We need a stop that holds a turning card cage at any height on a fixed round post. The shopkeeper sets it by hand.

The post is 25.4 mm in diameter plus 0.07 mm of paint a side. The cage's acetal bush rests and turns on your part's top end. Its flange is 31.75 mm across and its mouth opens to 27.3 mm. One stop must be able to carry a full cage alone, 93 N.

The purchased hardware is settled: a 25 mm hand knob with an M6 x 10 stud, tightened to about 1 N m, and a hexagon weld nut for it. The nut is 11 mm across flats and 4.3 mm high, with a 7.9 mm pilot 0.7 mm long. The knob must stay clear of the turning parts above.

Each rack has four, which makes 40,000 a year.

A length of S235 tube, 31.75 mm outside with a 2.7 mm wall, gives the bush's flange a full ring to run on. Its 26.35 mm bore slides over the painted post, with room for its own coat.

The stud presses on the post and pulls the far side of the tube against it. One N m gives about 800 N of squeeze. At a friction of 0.2 on two contacts that holds about 300 N, three times the cage.

The nut needs a flat. A 14 mm spot face, 1.2 mm deep, makes one 12.1 mm wide and leaves 1.5 mm of wall under it. An 8 mm hole in its middle centres the pilot for projection welding.

At 48 mm long with the hole halfway up, the tube keeps the knob's edge 11.5 mm below the bush. It is sawn, milled, welded and powder coated, with the thread masked.

The model, in CadQuery:

```python
"""Collar."""

import cadquery as cq

SLEEVE_D = 31.75
COLLAR_LENGTH = 48
COLLAR_WALL = 2.7
COLLAR_HOLE = (8, COLLAR_LENGTH / 2, -1)  # centres the weld nut by its pilot
SPOT_D, SPOT_DEPTH = 14, 1.2  # the flat that the weld nut sits on
BOSS_SEAT = SLEEVE_D / 2 - SPOT_DEPTH


def round_tube(d, wall, length, holes=()):
    """Stands on z = 0; each hole (d, z, side) goes through one wall, toward -y or +y."""
    tube = cq.Workplane("XY").circle(d / 2).circle(d / 2 - wall).extrude(length)
    for size, z, side in holes:
        drill = cq.Workplane("XZ", origin=(0, 0, z)).circle(size / 2).extrude(-side * d)
        tube = tube.cut(drill)
    return tube


spot = (
    cq.Workplane("XZ", origin=(0, -BOSS_SEAT, COLLAR_LENGTH / 2))
    .circle(SPOT_D / 2)
    .extrude(SPOT_D)
)
collar = round_tube(SLEEVE_D, COLLAR_WALL, COLLAR_LENGTH, [COLLAR_HOLE]).cut(spot)

result = collar
```
